A toothed belt, 6.6 mm wide and 1.14 mm thick, comes as an open length, and its two ends must be joined to the part that it pulls. This piece does that at three places in a pen plotter, so 6,000 are made a year. Count from the belt's centre, along and across it. On two of them M4 screws stand at (±8, ±8), and flat bars 8 mm wide lie across the belt ends at ±8 along. On the third the belt is squeezed against a flat bracket by M4 screws at (±8, 8) and (0, −8). The worst pull is 48 N. The buyer pulls the belt tight by hand, indoors, and must be able to do so again.

Friction alone would need over twice the squeeze on a thin belt, so at the two places with bars the ends first turn round an edge. A window of 7 × 8 mm in the middle lets both ends through, with 0.7 mm beside the belt. Where they come up and fold back under the bars, each has turned by 180°. At a friction of 0.3 that cuts 48 N to 48/2.57 = 19 N at the clamp. On the third place the belt is squeezed before it reaches the window, and only its loose ends turn there, so the squeeze must hold all 48 N. With friction on both faces that takes 48/(2 × 0.3) = 80 N on each end, which three M4 screws give easily.

Eight 4.1 mm holes on the 8 mm grid round the window fit both screw patterns, in a plate 24 mm square with 2 mm corners.

At this number it is stamped from 5052-H32. The 3 mm thickness gives the belt an edge with only (48 + 19)/(6.6 × 3) = 3.4 N/mm² on it. The webs beside the window are 1.95 and 2.45 mm, less than the thickness, so neighbouring openings are pierced at separate stations. Tumbling takes off the edges that would cut the belt, and anodising follows.

CAD program (CadQuery, mm):

```python
"""Belt connector. The belt runs along x."""

import cadquery as cq

GRID = 8                      # hole pitch in plates and brackets
HOLE = 4.1                    # grid hole for M4
WIDE = 24
EDGE_R = 0.5
PLATE_R = 2
SQUARE_HOLES = [(x * GRID, y * GRID) for x, y in ((-1, -1), (0, -1), (1, -1), (1, 0), (1, 1), (0, 1), (-1, 1), (-1, 0))]  # round an opening
CONNECTOR_T = 3
WINDOW_L, WINDOW_W = 7, 8     # along and across the belt

window = (
    cq.Workplane("XY")
    .rect(WINDOW_L, WINDOW_W)
    .extrude(CONNECTOR_T)
    .edges("|Z")
    .fillet(EDGE_R)
)

connector = (
    cq.Workplane("XY")
    .rect(WIDE, WIDE)
    .extrude(CONNECTOR_T)
    .edges("|Z")
    .fillet(PLATE_R)
    .cut(window)
    .pushPoints(SQUARE_HOLES)
    .circle(HOLE / 2)
    .cutThruAll()
)

result = connector
```
